Front cover of a robotic hand's palm, handled by pupils. Coordinates from the wrist axis and the table: x toward the little finger, y out of the palm, z up.
- Fixed to M2 threads in frame posts whose faces lie at x ±45.5, all at y 12: z 127.5 and 150 on the thumb side, 103.5 and 150 on the other.
- The back cover's side edges end at y 2.8.
- The finger deck's front edge is at y 20.75: z 154.5 for x below 0, z 147.5 above.
- The thumb sweeps everything on its side of x −13 below z 109. Its drive link needs an opening on to x 10, between z 98 and 108.
- A servo crank under that link, z 96.6 to 99, swings out to y 21 about x −7.
- Must come off with a screwdriver. Indoors, 200 a year.

A one-piece cover with a large irregular cut-out, at 200 a year, is a job for powder-printed nylon.

The wall is 2 mm. It fits over the posts, so the shell is 95 mm wide, with its front at y 23 and 7 mm corners. The side edges stop 0.5 mm short of the back cover. The top edge steps down to z 147 on the little-finger side, under the lower deck.

The thumb takes the lower corner on its side, and a slot continues inward for the drive link. The crank reaches the plane of the inner face, y 21, only 0.4 mm above the slot's lower edge, so a rebate 1 mm deep inside that edge gives it clearance.

Inner ribs, mostly 4 to 5 mm high, stiffen the panel beside the cut-out. Outside, rounded ribs 0.6 mm high give grip. Four countersunk M2 screws enter from the sides.

CAD program (build123d, mm):

```python
"""Palm shell."""

from build123d import *

GAP = 0.25  # between the front panel and the finger deck; twice this to the back cover
CLEAR = {2: 2.3, 3: 3.4}  # clearance holes by thread
COUNTERSINK = 4.5
HORN_RADIUS = 12
HORN_THICKNESS = 2.4
PALM_HALF = 47.5
FRONT_Y = 23
COVER_EDGE_Y = 2.8
SIDE_CORNER = 2.5
SHELL_WALL, SHELL_CORNER, SHELL_TOP, SHELL_STEP = 2, 7, 156, 147
SHELL_SCREW_Y, SHELL_SCREWS = 12, [(-1, 150), (-1, 127.5), (1, 150), (1, 103.5)]
SWING_SLOT_END = 10.5
HORN_RELIEF = (1, 1.5)  # a rebate inside the slot's lower edge clears the swing servo's horn: deep, and how far below the horn
SHELL_OUTLINE = [(-48, 110), (-48, SHELL_TOP), (1, SHELL_TOP), (1, SHELL_STEP), (41, SHELL_STEP), (44, SHELL_TOP), (48, SHELL_TOP),
                 (48, 97), (43, 97), (28.5, 73), (-12, 73), (-12, 96), (SWING_SLOT_END, 97), (SWING_SLOT_END, 109), (-10, 113), (-38, 111), (-41, 110)]
SHELL_RIBS = [((11.5, 14), (76, 138), 5), ((26, 28), (76, 118), 4), ((-10, 26), (88, 90), 4), ((14, 47), (97.5, 100.5), 7), ((41, 47), (97.5, 100.5), 14)]
SHELL_FALL, SHELL_BLEND = (16.5, 3.5), 5  # in side view the top falls toward the palm from this y, by so much; radius there
GRIP_PITCH, GRIP, GRIP_HEIGHT = 5.7, (10, 1.6), 0.6  # raised ribs
GRIP_ROWS = [(-29, 149.5, 7), (32, 141.5, 7)]  # x, z of the first, count
HEEL_GRIPS = [(31.5, 101.5), (29, 95.8), (26.5, 90), (23, 84.5), (19, 79)]
SWING_SHAFT = (-7, 6.5)
BRACKET_Z = (76, 99)
LOW = (Align.CENTER, Align.CENTER, Align.MIN)
X = Vector(1, 0, 0)


def facing(point, way):
    """The place whose z axis points that way."""
    return Plane(Vector(point), z_dir=Vector(way)).location


SHELL_INSIDE = PALM_HALF - SHELL_WALL


def block(x, y, z, mode=Mode.ADD):
    """A box between three pairs of limits."""
    with Locations((sum(x) / 2, sum(y) / 2, sum(z) / 2)):
        Box(abs(x[1] - x[0]), abs(y[1] - y[0]), abs(z[1] - z[0]), mode=mode)


def about(middle, size):
    return (middle - size / 2, middle + size / 2)


def bore(mouth, way, diameter, depth, lead_in=0.0):
    """A flat-bottomed hole from its mouth inward."""
    with Locations(facing(mouth, way)):
        Cylinder(diameter / 2, depth, align=LOW, mode=Mode.SUBTRACT)
        if lead_in:
            Cone(diameter / 2 + lead_in, diameter / 2, lead_in, align=LOW, mode=Mode.SUBTRACT)


def outline(*corners):
    """A polygon through these corners, whichever way round they run."""
    area = sum(a[0] * b[1] - b[0] * a[1] for a, b in zip(corners, corners[1:] + corners[:1]))
    with BuildSketch() as sketch:
        Polygon(*(corners if area > 0 else corners[::-1]), align=None)
    return sketch.sketch


def slab(sketch, plane, span, mode=Mode.ADD):
    """A sketch on a plane, extruded between two heights above that plane."""
    extrude(plane.offset(min(span)) * sketch, abs(span[1] - span[0]), dir=plane.z_dir, mode=mode)


def front_slab(sketch, y, mode=Mode.ADD):
    """An (x, z) sketch, extruded between two values of y."""
    slab(sketch, Plane.XZ, (-y[0], -y[1]), mode)


def grip_rib():
    """A rounded rib that stands out along +y."""
    with BuildPart() as rib:
        with BuildSketch(Plane.XZ):
            SlotOverall(*GRIP)
        extrude(amount=-GRIP_HEIGHT)
        fillet(rib.edges().group_by(Axis.Y)[-1], GRIP_HEIGHT - 0.1)
    return rib.part


inside, rib = FRONT_Y - SHELL_WALL, grip_rib()
with BuildPart() as shell:
    with BuildSketch():
        RectangleRounded(2 * PALM_HALF, 2 * FRONT_Y, SHELL_CORNER)
    extrude(amount=SHELL_TOP + 1)
    with BuildPart(mode=Mode.SUBTRACT):  # the room inside, less the ribs
        with BuildSketch():
            RectangleRounded(2 * SHELL_INSIDE, 2 * inside, SHELL_CORNER - SHELL_WALL)
        extrude(amount=SHELL_TOP + 1)
        for x, z, height in SHELL_RIBS:
            block(x, (inside - height, FRONT_Y), z, Mode.SUBTRACT)
    with BuildSketch(mode=Mode.PRIVATE) as front:
        add(outline(*SHELL_OUTLINE))
        fillet([v for v in front.vertices() if abs(v.X - SWING_SLOT_END) < 0.1], 2)
    front_slab(front.sketch, (0, FRONT_Y + 1), Mode.INTERSECT)
    with BuildSketch(mode=Mode.PRIVATE) as side:
        seam, start, lip = COVER_EDGE_Y + 2 * GAP, SHELL_FALL[0], SHELL_TOP - SHELL_FALL[1]
        add(outline((seam, 0), (FRONT_Y + 1, 0), (FRONT_Y + 1, lip), (inside - GAP, lip), (start, SHELL_TOP), (seam, SHELL_TOP)))
        fillet(side.vertices().sort_by_distance((seam, SHELL_TOP))[0], SIDE_CORNER)
        fillet(side.vertices().sort_by_distance((start, SHELL_TOP))[0], SHELL_BLEND)
    slab(side.sketch, Plane.YZ, about(0, 2 * PALM_HALF + 2), Mode.INTERSECT)
    relief_z = (BRACKET_Z[1] - HORN_THICKNESS - HORN_RELIEF[1], BRACKET_Z[1])
    block(about(SWING_SHAFT[0], HORN_RADIUS), (inside - GAP, inside + HORN_RELIEF[0]), relief_z, Mode.SUBTRACT)
    with Locations(*[(x, FRONT_Y, z - k * GRIP_PITCH) for x, z, count in GRIP_ROWS for k in range(count)], *[(x, FRONT_Y, z) for x, z in HEEL_GRIPS]):
        add(rib)
    for s, z in SHELL_SCREWS:  # countersunk for ISO 7046 M2
        bore((s * PALM_HALF, SHELL_SCREW_Y, z), X * -s, CLEAR[2], SHELL_WALL, (COUNTERSINK - CLEAR[2]) / 2)

result = shell.part
```
